Where a flat conveyor belt runs in under a fixed deck, a hand or a loose part could be drawn into the gap. This part closes it.

- The underside of the deck is 16 mm above the belt's surface, and the deck is 2 mm steel sheet.
- The belt is 250 mm wide and runs both ways.
- The conveyor's side guards stand 280 mm apart and end just before this place.
- Parts on the belt are 12 mm or larger.
- The belt must not be touched, even if it flutters a little.
- It has to withstand a push by hand and never come loose.
- 120 a year.

A strip hanging from the deck's edge is enough: 276 mm wide, 13 mm high and 2 mm thick, laser-cut from DC01 and welded to the deck, so there is no screw to lose.

Thirteen of the 16 mm are closed. The 3 mm left over the belt is a quarter of the smallest part and too low for a finger, yet leaves room for the belt to lift slightly. Going lower would risk rubbing at the belt's joint.

The width covers the belt with 13 mm to spare on each side and stays 2 mm inside the line of each side guard. At the deck's own thickness the weld heats both pieces alike. The strip is short enough to resist a push without a fold, and it is coated together with the deck.

CAD program (OpenSCAD, mm):

```openscad
// Nip guard. Keeps fingers and parts out of the gap between the picking belt's end and the frame.

$fn = 96;

PLATE = 2;
FRAME_TOP = 1168;
NIP_GAP = 3;
BELT_DRUM = 50;
BELT_T = 2;
RAIL_T = 10;
PICKING = [780, 250, 60, [130, 570], 1, 77];
PICKING_AT = [-110, 1935, 1125];

function rail_face(conveyor) = conveyor[1] / 2 + 5 + RAIL_T;

belt = PICKING_AT.z + BELT_DRUM / 2 + BELT_T;
width = 2 * rail_face(PICKING) - 4;
height = FRAME_TOP - belt - NIP_GAP;

module guard() {
    translate([0, -width / 2, -height])
        cube([PLATE, width, height]);
}

guard();
```
